This heat sink cools six Peltier modules in a bench instrument. Datum: the centre of the 110 x 74 mm opening in a 3 mm steel plate, at the underside of the plate, from which the sink hangs; x across, y to the rear, z up. The modules, 35 x 35 mm, sit at x = 0 and ±36, y = ±18, and need a flat seat at z = 8. An M2.5 screw through each module's centre pulls with 900 N and reaches 6.4 mm into the sink.

M4 countersunk screws come through the plate at (±58.5, ±45). M3 screws come through the duct's sides at y = ±25, z = -5. The duct is 129.6 mm wide and 63 mm high below the plate, with 150 mm of length free. Two 60 mm fans blow along y. Up to 590 W arrives for 20 s at a time. A 1.5 x 9.4 mm probe must sit close under the modules, at x = -18, from the front. 2,000 a year.

The fins run straight along the air, so one extruded profile in 6063 gives them all. The base is 129 x 130 mm and 8 mm thick, with 17 fins 54 mm deep. The base fills the duct to within 0.3 mm at each side. The outer fins stand 1.3 to 1.6 mm off its walls, and all fins end 1 mm above its floor, so little air slips past.

The fins taper from 2.2 to 1.6 mm at 7.8 mm pitch. The gap at the root is 5.6 mm, about a tenth as wide as it is deep, which is about what a die can hold. The fins alone offer 0.24 m². The whole sink weighs 1.1 kg, so 590 W for 20 s warms it by about 12 °C without any air.

After sawing, milling leaves a flat pedestal of 108 x 72 mm, 8 mm high, which passes through the plate to the modules. The six M2.5 holes are 10 mm deep. The M4 holes fall midway between two fins and run through the base. The probe's hole is 1.6 mm wide and 10 mm deep, with its axis 1.3 mm below the seat.

The part in build123d (millimetres):

```python
"""Heat sink."""

from build123d import *

X = Vector(1, 0, 0)
Y = Vector(0, 1, 0)
SIDES = (-1, 1)
ON = (Align.CENTER, Align.CENTER, Align.MIN)
CUT = Mode.SUBTRACT
M3 = 3
M4 = 4
EDGE_TAP = 9
TOP_PLATE = 153
BLOCK_Z = 165
ZONES = (-36, 0, 36)
MODULES = [(x, y) for x in ZONES for y in (-18, 18)]
MODULE_H = 3.6
FOIL = 0.2
PROBE = 1.6
PROBE_DEPTH = 10
SINK_PROBE_X = -18
SINK_PROBE_Z = 159.7
SINK_TOP = BLOCK_Z - MODULE_H - 2 * FOIL
SINK, SINK_BASE, SINK_TAP, PEDESTAL = (129, 130), 8, 10, (108, 72)
FINS, FIN, FIN_PITCH, FIN_H = 17, 2.2, 7.8, 54
SINK_SCREWS = [(x, y) for x in (-58.5, 58.5) for y in (-45, 45)]
SINK_SIDE_SCREWS, SINK_SIDE_Z = (-25, 25), TOP_PLATE - 5


def along(profile, y0, y1):
    """A front view, drawn in x and z, from y0 to y1."""
    with BuildPart() as bar:
        with BuildSketch(Plane.XZ.offset(-y0)):
            add(profile)
        extrude(amount=y1 - y0, dir=Y)
    return bar.part


def outline(*corners):
    """A polygon; a third number rounds that corner."""
    turn = sum(a[0] * b[1] - a[1] * b[0] for a, b in zip(corners, corners[1:] + corners[:1]))
    with BuildSketch() as shape:
        Polygon(*[c[:2] for c in (corners if turn > 0 else corners[::-1])], align=None)
        for x, y, radius in (c for c in corners if len(c) > 2):
            fillet(shape.vertices().sort_by_distance((x, y))[0], radius)
    return shape.sketch


def sink_section():
    half, foot, fin = SINK[0] / 2, -SINK_BASE, [(k - FINS // 2) * FIN_PITCH for k in range(FINS)]
    fins = [c for x in fin for c in ((x - FIN / 2, foot), (x - FIN / 2 + 0.3, foot - FIN_H), (x + FIN / 2 - 0.3, foot - FIN_H), (x + FIN / 2, foot))]
    return [(-half, 0), (-half, foot), *fins, (half, foot), (half, 0)]


rise = SINK_TOP - TOP_PLATE
with BuildPart() as sink:
    add(along(outline(*sink_section()), -SINK[1] / 2, SINK[1] / 2))
    with BuildSketch():
        RectangleRounded(*PEDESTAL, 1)
    extrude(amount=rise)
    with Locations(*[(x, y, rise) for x, y in MODULES]):
        Hole(1.25, SINK_TAP)
    with Locations(*SINK_SCREWS):
        Hole(M4 / 2, SINK_BASE + 0.1)
    with Locations(*[Plane((s * SINK[0] / 2, y, SINK_SIDE_Z - TOP_PLATE), z_dir=s * X) for s in SIDES for y in SINK_SIDE_SCREWS]):
        Hole(M3 / 2, EDGE_TAP)
    with Locations(Plane((SINK_PROBE_X, -PEDESTAL[1] / 2, SINK_PROBE_Z - TOP_PLATE), z_dir=Y)):
        Cylinder(PROBE / 2, PROBE_DEPTH, align=ON, mode=CUT)

result = sink.part
```
